Between spinning discs stand thin walls that carry wet paper on both faces. They slide in from the right with their chamber. Datum: x right from the shaft's axis, z up from the table; the axis is at z = 68.

- The shaft's hub is 6 mm across.
- Damp air should begin 9 mm left of the axis above the shaft, and end 8.5 mm right of it below.
- A curved shell lies round the wall: inner radius 63.2 about x = 5, z = 66.5.
- Floor: z = 2.3 to 4.3, slot 1.05 mm wide from x = 11.
- Roof: z = 126 to 128, slot 1.05 mm wide from x = 16 to its edge at 19.5.
- A fixed plate overhead, underside at z = 126, ends at x = 12.5. The wall must pass beneath it.
- Load: two wet papers, a few grams. Keep it light; 20 a year.

The load is only wet paper, so 0.8 mm acrylic is enough, and it suits the narrow slots. It is laser-cut, with windows of 13 mm at a 16 mm pitch. Ribs of 3 mm and a border of at least 3.4 mm remain for the paper to be glued to.

The left edge is stepped at z = 73.5: x = −9 above, 8.5 below. The upper part thus passes 2.5 mm over the hub as the wall slides in.

Under the fixed plate the top is cut down to z = 125.4, and the upper nose slopes, so that it is led beneath the plate instead of butting against it.

At the bottom a foot reaches to x = 19 and stands on the floor, with a tab 5.75 mm wide in the slot. At the top right a corner rises 2 mm through the roof's slot. The wall is so placed at both ends before any cement goes on. The rest of the edge follows the shell's 63.2 mm radius.

The part in build123d (millimetres):

```python
"""Wall. A lattice that carries a paper on each face. A tab enters the floor, a corner the roof.

Drawn lying flat: x is the brief's x, y is its height z above the table, and the thickness is along the program's z.
"""

from build123d import *

PLATE_T = 2
WALL_T = 0.8
TAB_PLAY = 0.25
LEAD_IN = 0.3
AXIS_Z = 68
HEIGHT = 128
CEILING = HEIGHT - PLATE_T
UPRIGHT_W = 25
CHAMBER_X, CHAMBER_Z = 5, AXIS_Z - 1.5
CHAMBER_R = 64
WALL_R = CHAMBER_R - WALL_T
UPPER_EDGE, LOWER_EDGE = -9, 8.5
NOSE_SLOPE_L, NOSE_SLOPE_H = 5, 2.5  # leads the walls under the top plate
STEP_Z = AXIS_Z + 5.5
FLOOR_Z = PLATE_T + 0.3  # the floor slides over the frame's 2 mm base plate, with 0.3 to spare
FLOOR_TOP = FLOOR_Z + PLATE_T
SLIDE_PLAY = 0.6  # outlasts two cut edges and a sheet's thickness
WALL_FOOT = 19
WALL_TAB_LEFT, WALL_TAB_W = 11, 6
ROOF_LEFT, ROOF_RIGHT = UPRIGHT_W / 2, 19.5
ROOF_SLOT_L = 3.5
WINDOW, WINDOW_PITCH, WINDOW_BORDER = 13, 16, 4
WINDOW_GRID_X, WINDOW_GRID = 21, (5, 8)


def box_between(x0, x1, y0, y1):
    """A rectangle from its four sides."""
    with BuildSketch() as field:
        with Locations(((x0 + x1) / 2, (y0 + y1) / 2)):
            Rectangle(x1 - x0, y1 - y0)
    return field.sketch


def stepped_round(r, margin=0.0):
    """A round, flat above and below, with the stepped edge that passes over the hub."""
    left, top = UPPER_EDGE + margin, CEILING - margin
    with BuildSketch() as field:
        add(box_between(left, CHAMBER_X + r, FLOOR_TOP + margin, top))
        Polygon((left, top), (left, top - NOSE_SLOPE_H), (left + NOSE_SLOPE_L, top), align=None, mode=Mode.SUBTRACT)
        add(box_between(UPPER_EDGE, LOWER_EDGE + margin, 0, STEP_Z + margin), mode=Mode.SUBTRACT)
        with Locations((CHAMBER_X, CHAMBER_Z)):
            Circle(r, mode=Mode.INTERSECT)
    return field.sketch


with BuildSketch() as windows:
    with Locations((WINDOW_GRID_X, CHAMBER_Z)):
        with GridLocations(WINDOW_PITCH, WINDOW_PITCH, *WINDOW_GRID):
            Rectangle(WINDOW, WINDOW)
    add(stepped_round(WALL_R - WINDOW_BORDER, WINDOW_BORDER), mode=Mode.INTERSECT)
with BuildPart() as wall:
    with BuildSketch() as outline:
        add(box_between(ROOF_RIGHT - ROOF_SLOT_L + TAB_PLAY, CHAMBER_X + WALL_R, CHAMBER_Z, HEIGHT))
        with Locations((CHAMBER_X, CHAMBER_Z)):
            Circle(WALL_R, mode=Mode.INTERSECT)
        add(stepped_round(WALL_R))
        add(box_between(UPPER_EDGE, ROOF_LEFT, CEILING - SLIDE_PLAY, HEIGHT), mode=Mode.SUBTRACT)
        add(box_between(LOWER_EDGE, WALL_FOOT, FLOOR_TOP, STEP_Z))
        add(box_between(WALL_TAB_LEFT + TAB_PLAY, WALL_TAB_LEFT + WALL_TAB_W, FLOOR_Z + TAB_PLAY, FLOOR_TOP))
        chamfer(outline.vertices().group_by(Axis.Y)[0], LEAD_IN)
    extrude(amount=WALL_T)
    extrude([pane for pane in windows.faces() if pane.area > WINDOW**2 / 4], amount=WALL_T, mode=Mode.SUBTRACT)

result = wall.part
```
